On a round-based serving robot, this shell closes the rear of the base and must let the battery out backward. From the floor under the middle of the axle, with +y to the rear, it meets a front shell at y = 15, whose last 3 mm are thinned from inside to 1.5 mm, and a skirt ending at z = 59.5, and a trim above it climbs from z = 150 at y = 42 to z = 259 at y = 165; its outside continues the base, 213 mm to each side and 218 to the rear at z = 86. Brackets offer M4 threads at (±114, z 98) on the face y = 171 and at (±62, z 226) on y = 174, the battery is 184 mm wide over its ears and reaches from z = 69 to 185, a separate door will close the way out, and a power switch and a charging socket with 16 mm threaded bodies need a place that a hand can reach; 3,000 a year, indoors, with mopping and daily plugging in.

The battery sets the opening: 192.5 mm wide and up to z = 192, which passes the 184 mm ears with about 4 mm at each side. A ledge 3 mm wide, 1.6 mm below the surface, runs up its sides and across its top, so the door lies flush and can't be pushed in.

Moulded ABS, 3 mm thick, suits a large curved cover that carries only its own weight and the push of a plug. The brackets lie about 21 and 34 mm inside the skin, so four deep wells bring the wall down to them, each with a 4.5 mm hole in its floor. The screws then clamp plastic flat against steel.

Switch and socket sit above the door on a flat pad at y = 209, z = 226, 40 mm apart in 16.6 mm holes. The upper screws flank the pad at 62 mm, so plugging in is borne close by. At the front seam a thin tongue reaches 3 mm past the seam, behind the neighbouring shell, and keeps the two edges level.

CAD program (build123d, mm):

```python
"""Base rear shell. It rises toward the rear, round the battery door; switch and charge socket sit over the door"""

import math
from bisect import bisect
from functools import cache
from itertools import accumulate
from build123d import *

Y = Vector(0, 1, 0)
SIDES = (-1, 1)
CLEAR = {3: 3.4, 3.5: 3.9, 4: 4.5, 5: 5.5, 6: 6.6}  # clearance holes
WALL = 3
GAP = 0.25  # each piece stands back this far from a seam
LAP, LAP_PLAY = 3, 0.2  # how far shells overlap at a seam, and the play between their lips
SEAM = 15  # the widest line, where front and rear shells meet
DRAFT = math.tan(math.radians(1))
BASE = ((86, 213, -220, 218, 2.2, 2.2, 0), (150, 211.5, -218, 217, 2.2, 2.2, 0), (200, 208.5, -215, 215.5, 2.2, 2.2, 0), (285, 203, -210, 213, 2.2, 2.2, 0))
FLARE = ((56, 218.2, -223.5, 222, 2.2, 2.2, 0), BASE[0])
SKIRT_TOP = 60
CREASE_SEAM = (1.2, 0.5)
TRIM_FOOT = ((42, 150), (68, 157), (88, 185), (108, 228), (128, 252), (165, 259))
DOOR = (96, 192)  # half width and top
SWITCH_PAD_Y, SWITCH_Z, SWITCH_X = 209, 226, 20
PANEL_HOLE = 16.6
HEAVY = 3
POST = 16
REAR_POST_Y = 157
PACK_REAR = REAR_POST_Y + POST / 2
CRADLE_EAR_Y = PACK_REAR + 2 * HEAVY
REAR_BRACKET_Y = 174


def pairs(*spots):
    """Each spot and its mirror image across the middle."""
    return [(side * x, *rest) for x, *rest in spots for side in SIDES]


BASE_REAR_LOW = pairs((114, 98))
BASE_REAR_HIGH = pairs((62, SWITCH_Z))


def section(z, half, front, rear, n_front, n_rear, fall):
    """A level outline of two superellipse halves, which lean in from the seam by the draft."""
    edges = []
    for depth, n in ((front - SEAM, n_front), (rear - SEAM, n_rear)):
        lean = DRAFT * abs(depth)
        turns = [k * math.pi / 400 for k in range(401)]
        rise = [abs(math.sin(t)) ** (2 / n) if 0 < k < 400 else 0 for k, t in enumerate(turns)]
        fine = [((half - lean * r) * math.copysign(abs(math.cos(t)) ** (2 / n), math.cos(t)), SEAM + depth * r, z - fall * depth * r)
                for t, r in zip(turns, rise)]
        run = [0, *accumulate(map(math.dist, fine, fine[1:]))]
        spots = [(bisect(run, s := run[-1] * k / 16) - 1, s) for k in range(1, 16)]
        points = [fine[0], *(Vector(fine[i]) + (Vector(fine[i + 1]) - fine[i]) * ((s - run[i]) / (run[i + 1] - run[i])) for i, s in spots), fine[-1]]
        ways = [Vector(-lean, way * depth, -way * fall * depth).normalized() * (run[-1] / 16) for way in (1, -1)]
        edges.append(Edge.make_spline(points, ways, parameters=list(range(17)), scale=False))
    return Wire(edges)


def even(rows, count):
    """Rows at even steps, on curves that pass through the given ones and never overshoot them; each with its rates of change."""
    steps = [math.hypot(b[0] - a[0], max(abs(v - u) for u, v in zip(a[1:4], b[1:4]))) for a, b in zip(rows, rows[1:])]
    rates = [[(v - u) / h for u, v in zip(a, b)] for a, b, h in zip(rows, rows[1:], steps)]
    slopes = [rates[0], *([2 * p * q / (p + q) if p * q > 0 else 0 for p, q in zip(a, b)] for a, b in zip(rates, rates[1:])), rates[-1]]
    for i in range(count):
        s, k = i * sum(steps) / (count - 1), 0
        while k < len(steps) - 1 and s > steps[k]:
            s, k = s - steps[k], k + 1
        t, h, ends = s / steps[k], steps[k], list(zip(rows[k], rows[k + 1], slopes[k], slopes[k + 1]))
        yield ([(1 + 2 * t) * (1 - t) ** 2 * a + t * (1 - t) ** 2 * h * p + t * t * (3 - 2 * t) * b + t * t * (t - 1) * h * q for a, b, p, q in ends],
               [6 * t * (1 - t) * (b - a) / h + (1 - t) * (1 - 3 * t) * p + t * (3 * t - 2) * q for a, b, p, q in ends])


@cache
def skin(rows, depth, count, square_above=1e4):
    """The solid that lies depth under the loft through rows. Rows over square_above sink square to the surface, the others level."""
    wires = []
    for (z, half, front, rear, *rest), (dz, dhalf, *_) in even(rows, count):
        lean = math.atan2(-dhalf, dz) if z > square_above else 0
        inset = depth * math.cos(lean)
        wires.append(section(z - depth * math.sin(lean), half - inset, front + inset, rear - inset, *rest))
    return Solid.make_loft(wires)


@cache
def base(depth):
    return skin(BASE, depth, 6).fuse(skin(FLARE, depth, 2))


def slab(x=(-400, 400), y=(-400, 400), z=(-100, 1300)):
    return Solid.make_box(x[1] - x[0], y[1] - y[0], z[1] - z[0], Plane((x[0], y[0], z[0])))


@cache
def beside(edge, rest, level_ends=None):
    """A cutter right across the robot: an edge seen from the side, closed by straight lines through rest."""
    with BuildPart() as cutter:
        with BuildSketch(Plane.YZ):
            with BuildLine():
                if len(edge) < 4:
                    Polyline(*edge)
                else:
                    add(Edge.make_spline(list(edge), level_ends, parameters=[0, *accumulate(map(math.dist, edge, edge[1:]))], scale=False))
                Polyline(edge[-1], *rest, edge[0])
            make_face()
        extrude(amount=320, both=True)
    return cutter.part


def above(edge, lift=0):
    """All that lies over a trim line."""
    return beside(edge, ((350, edge[-1][1]), (350, 1250), (-350, 1250), (-350, edge[0][1])), ((1, 0), (1, 0))).moved(Pos(0, -lift, lift))


def pillar(at, way, radius, length=70):
    """A round core or boss with draft: its tip at at, growing along way."""
    return Solid.make_cone(radius, radius + DRAFT * length, length, Plane(origin=at, z_dir=way))


def bore(at, way, d, length):
    return Solid.make_cylinder(d / 2, length, Plane(origin=at, z_dir=way))


def well(at, way, depth, wall=WALL, length=60):
    """The recess for a screw's head, whose floor lies on at; depth under its visible face."""
    return pillar(Vector(at) + way * (wall - depth), way, 4.6 + depth, length)


def holes(plane, spots, d, depth):
    """Holes into a plane of the piece being built, at spots in that plane."""
    with Locations(plane), Locations(*spots):
        Cylinder(d / 2, depth, align=(Align.CENTER, Align.CENTER, Align.MAX), mode=Mode.SUBTRACT)


def facing(y):
    """An upright plane that looks forward: its spots are (x, z)."""
    return Plane.XZ.offset(-y)


def crease_seam():
    width, depth = CREASE_SEAM
    return slab(z=(BASE[0][0] - width / 2, BASE[0][0] + width / 2)) - base(depth)


def pad(width, height, y, z, depth):
    """A flat recess in a rear face, depth under its surface."""
    with BuildPart(mode=Mode.PRIVATE) as recess:
        for at, grow in ((y - depth, 0), (y + 20, (20 + depth) / 4)):
            with BuildSketch(facing(at)), Locations((0, z)):
                RectangleRounded(width + 2 * (depth + grow), height + 2 * (depth + grow), 6 + depth + grow)
        loft()
    return recess.part


REAR_WELLS = [(x, CRADLE_EAR_Y, z) for x, z in BASE_REAR_LOW] + [(x, REAR_BRACKET_Y, z) for x, z in BASE_REAR_HIGH]


@cache
def base_rear_form(depth):
    return base(depth).cut(pad(74, 28, SWITCH_PAD_Y, SWITCH_Z, depth), *(well(at, Y, depth) for at in REAR_WELLS))


def doorway(grow):
    with BuildPart(mode=Mode.PRIVATE) as opening:
        with BuildSketch(facing(100)):
            RectangleRounded(2 * (DOOR[0] + grow), 2 * (DOOR[1] + grow), 8 + grow)
        extrude(amount=-160)
    return opening.part


BASE_LAP = (SKIRT_TOP + 3, TRIM_FOOT[0][1] - 8)

with BuildPart() as shell:
    add(base_rear_form(0))
    add(base_rear_form(WALL), mode=Mode.SUBTRACT)
    add(slab(y=(SEAM + GAP, 400), z=(SKIRT_TOP + 2 * GAP, 400)), mode=Mode.INTERSECT)
    add([above(TRIM_FOOT, -GAP), doorway(GAP)], mode=Mode.SUBTRACT)
    add(crease_seam(), mode=Mode.SUBTRACT)
    add(doorway(LAP + GAP) - base(WALL / 2 + LAP_PLAY / 2), mode=Mode.SUBTRACT)  # a ledge for the door
    add((base(WALL / 2 + LAP_PLAY) - base(WALL - LAP_PLAY / 2)) & slab(y=(SEAM - LAP, SEAM + 2 * GAP), z=BASE_LAP))
    add([bore(at, Y, CLEAR[4], WALL) for at in REAR_WELLS], mode=Mode.SUBTRACT)
    holes(facing(SWITCH_PAD_Y - WALL), pairs((SWITCH_X, SWITCH_Z)), PANEL_HOLE, WALL)

result = shell.part
```
